In a welding carriage this block holds the two fixed guide wheels and guides the sliding carrier of the other two; x is measured across the rail from its middle, y along it, z up from its crown. It carries 6 mm axles at x -33, y ±66, seated at z -0.3 and loaded with 200 N sideways 18 mm below the joint's middle, four bushes 10 × 12 × 10 mm for rods along x at y ±34, z 10.2, and springs of 16 mm diameter that press on it at x -48 with up to 272 N each, and it hangs from a chassis at z 19.7 (M5 at x -66/-36, y ±13; 4 mm dowels at x -51, y ±13). A rack 12 mm wide stands 4.7 mm above the crown, end stops meet the block at y ±61 with 235 N, two limit switches sit there on M2 screws 9.5 mm apart, and the opened carriage must rest level on the 26 mm wide crown although the rail may lie off centre between the wheels, which open by 10 mm; 300 a year.

Wheel axles and rod bushes must stay square to each other, so one piece holds them all, milled from 6061 plate. Each rod's two bush seats are reamed in line through the 41 mm body. That leaves 3.5 mm of metal above them.

The axles sit in lugs 22 mm wide and 8 mm thick. A wheel's 200 N at 18 mm twists a lug with 3.6 N m, about 10 MPa. The lugs lie lower than the body, which gives the axle nuts room.

Between the springs the block narrows to a tail 38 mm wide, which takes the outer chassis screws. Its 6.5 mm corner radii just clear the springs.

Two saddles bridge the rack, 0.3 mm above the crown. The opened carriage settles on them by that much and stands level with the rail up to 5 mm off centre, toward the sliding wheels. Their arch is 1 mm higher than the rack and reaches 11 mm toward the sliding wheels, for a rail lying off centre. The saddles' outer faces are also the travel stops, and the limit switches sit on top of them.

Both sizes have little room. The undersides of the 10 mm rods lie 5.2 mm above the crown and the rack stands 4.7 mm above it, so with 0.5 mm under the saddles the rods could land on the teeth before the saddles bear. The 0.3 mm leaves 0.2 mm under the rods. An arch reaching 13.5 mm would let the rail lie up to 7.5 mm off centre between the open wheels. Beyond 6 mm the saddles' legs on the fixed wheels' side miss the crown, and the carriage can tip. Ending at x 11, the arch stops the rack, and so the rail, at 5 mm with both legs still on the crown. The rail clears the fixed wheels from 3 mm on, so it still lifts out.

The model, in FreeCAD:

```python
"""Wheel block. Here z runs up from the work, and the rail's crown lies at z 84.3."""

from math import hypot

import FreeCAD as App
import Part
from FreeCAD import Vector

X = Vector(1, 0, 0)
Z = Vector(0, 0, 1)
BOTH = (-1, 1)
PITCH = {2: 0.4, 3: 0.5, 4: 0.7, 5: 0.8, 6: 1, 8: 1.25}  # ISO metric coarse
LEAD_IN = 0.4
CORNER = 3.2
WIDE_CORNER = 6.5
DOWEL = 4
FOOT = (110, 46, 55)  # switchable magnet
RAIL_Z = FOOT[2]
RAIL_H = 29.3
RACK_H = 10
RACK_SEAT = 24  # floor of the rack's groove over the rail's underside
WHEEL_X = 33
WHEEL_Y = 66
AXLE_D = 6
LUG_R, LUG_Z = 11, (84, 92)
CHASSIS_X = (-76, 55)
CHASSIS_Z = (104, 139)
BLOCK_X, BLOCK_Y, BLOCK_TAIL = (-48, -7), (-42, 42), 19  # the wheel block round its bushes, and half the width of its tail between the springs
BLOCK_SCREWS = [(x, 13 * s) for x in (-66, -36) for s in BOTH]
BLOCK_DOWELS = [(-51, 13 * s) for s in BOTH]
SADDLE_X, SADDLE_Y = (LUG_R - WHEEL_X, 21), (44, 61)  # two saddles bridge the rack: with the wheels open, the carriage stands level on the rail's crown
SADDLE_Z = (RAIL_Z + RAIL_H + 0.3, 95.5)  # the opened carriage settles by 0.3, which leaves 0.2 between its rods and the rack
SADDLE_ARCH, ARCH_TOP = (BLOCK_X[1], 11), RAIL_Z + RACK_SEAT + RACK_H + 1  # room for the rack; it stops the rail 5 off centre, with both legs still on the crown
SWITCH_HOLES = 9.5
SWITCH_AT = (3, SADDLE_Y[1] - 8.6)  # it trips 0.5 before the saddle meets the end stop, and is never pressed home
ROD_Y = 34
ROD_Z = 94.5
BUSH_D = 12


def length(limits):
    return limits[1] - limits[0]


def about(middle, size):
    return middle - size / 2, middle + size / 2


def brick(xs, ys, zs):
    """A box between limits."""
    xs, ys, zs = sorted(xs), sorted(ys), sorted(zs)
    return Part.makeBox(length(xs), length(ys), length(zs), Vector(xs[0], ys[0], zs[0]))


def round_corners(shape, points, radius):
    """Fillets the upright edges that stand at the (x, y) points."""
    edges = [
        e for e in shape.Edges
        if any(hypot(e.CenterOfMass.x - x, e.CenterOfMass.y - y) < 0.001 for x, y in points)
    ]
    return shape.makeFillet(radius, edges)


def hole(points, way, d, depth, fit):
    """Cutters for holes that start at the points and run along way.

    fit: reamed, tapped (blind, on a deeper core hole) or tapped through.
    Reamed holes get a lead-in; one of no depth is that lead-in alone.
    """
    cutters = []
    for p in points:
        start = Vector(*p)
        if depth:
            cutters.append(Part.makeCylinder(d / 2, depth, start, way))
        if fit == "reamed":
            cutters.append(Part.makeCone(d / 2 + LEAD_IN, d / 2, LEAD_IN, start, way))
        if fit == "tapped":
            cutters.append(Part.makeCylinder((d - PITCH[d]) / 2, depth + 2 * PITCH[d], start, way))
    return cutters


SWITCH_SCREWS = [(SWITCH_AT[0] + a * SWITCH_HOLES / 2, b * SWITCH_AT[1]) for b in BOTH for a in BOTH]

low, top = LUG_Z[0], CHASSIS_Z[0]
(left, nose), lug = BLOCK_X, -WHEEL_X - LUG_R

body = brick(BLOCK_X, BLOCK_Y, (low, top))
body = body.fuse(brick((CHASSIS_X[0], left), about(0, 2 * BLOCK_TAIL), (low, top))).removeSplitter()
body = round_corners(body, [(left, s * BLOCK_TAIL) for s in BOTH], WIDE_CORNER)

# lugs and saddles
saddle_top = SADDLE_Z[1]
a = Vector(SADDLE_X[0], -WHEEL_Y, low)
b = Vector(SADDLE_X[0], WHEEL_Y, low)
c = Vector(lug, WHEEL_Y, low)
d = Vector(lug, -WHEEL_Y, low)
slot = Part.Wire([
    Part.LineSegment(a, b).toShape(),
    Part.Arc(b, Vector(-WHEEL_X, WHEEL_Y + LUG_R, low), c).toShape(),
    Part.LineSegment(c, d).toShape(),
    Part.Arc(d, Vector(-WHEEL_X, -WHEEL_Y - LUG_R, low), a).toShape(),
])
lugs = Part.Face(slot).extrude(Z * (saddle_top - low))
plan = lugs.multiFuse([
    brick(BLOCK_X, BLOCK_Y, (low, saddle_top)),
    brick((SADDLE_X[0], nose), about(0, 2 * SADDLE_Y[1]), (low, saddle_top)),
] + [brick(SADDLE_X, (s * SADDLE_Y[0], s * SADDLE_Y[1]), (low, saddle_top)) for s in BOTH]).removeSplitter()
plan = round_corners(plan, [p for s in BOTH for p in ((lug, s * BLOCK_Y[1]), (nose, s * SADDLE_Y[0]), (SADDLE_X[0], s * SADDLE_Y[1]))], CORNER)
block = body.fuse(plan).removeSplitter()

# the lugs lie lower
for s in BOTH:
    pocket = brick((left - CORNER, SADDLE_X[0]), (s * BLOCK_Y[1], s * (WHEEL_Y + 2 * LUG_R)), (LUG_Z[1], top))
    block = block.cut(round_corners(pocket, [(SADDLE_X[0], s * BLOCK_Y[1])], CORNER))

across = about(0, 2 * (WHEEL_Y + LUG_R))
block = block.cut(brick(SADDLE_X, across, (low, SADDLE_Z[0])))
block = block.cut(brick(SADDLE_ARCH, across, (low, ARCH_TOP)))
block = block.cut(hole([(*p, top) for p in BLOCK_SCREWS], Z * -1, 5, 12, "tapped"))
block = block.cut(hole([(*p, top) for p in BLOCK_DOWELS], Z * -1, DOWEL, 6, "reamed"))
block = block.cut(hole([(*p, SADDLE_Z[1]) for p in SWITCH_SCREWS], Z * -1, 2, SADDLE_Z[1] - ARCH_TOP, "tapped through"))
block = block.cut(hole([(-WHEEL_X, s * WHEEL_Y, low) for s in BOTH], Z, AXLE_D, length(LUG_Z), "reamed"))
block = block.cut(hole([(left, s * ROD_Y, ROD_Z) for s in BOTH], X, BUSH_D, length(BLOCK_X), "reamed"))
block = block.cut(hole([(nose, s * ROD_Y, ROD_Z) for s in BOTH], X * -1, BUSH_D, 0, "reamed"))

result = block.removeSplitter()
Part.show(result)
```
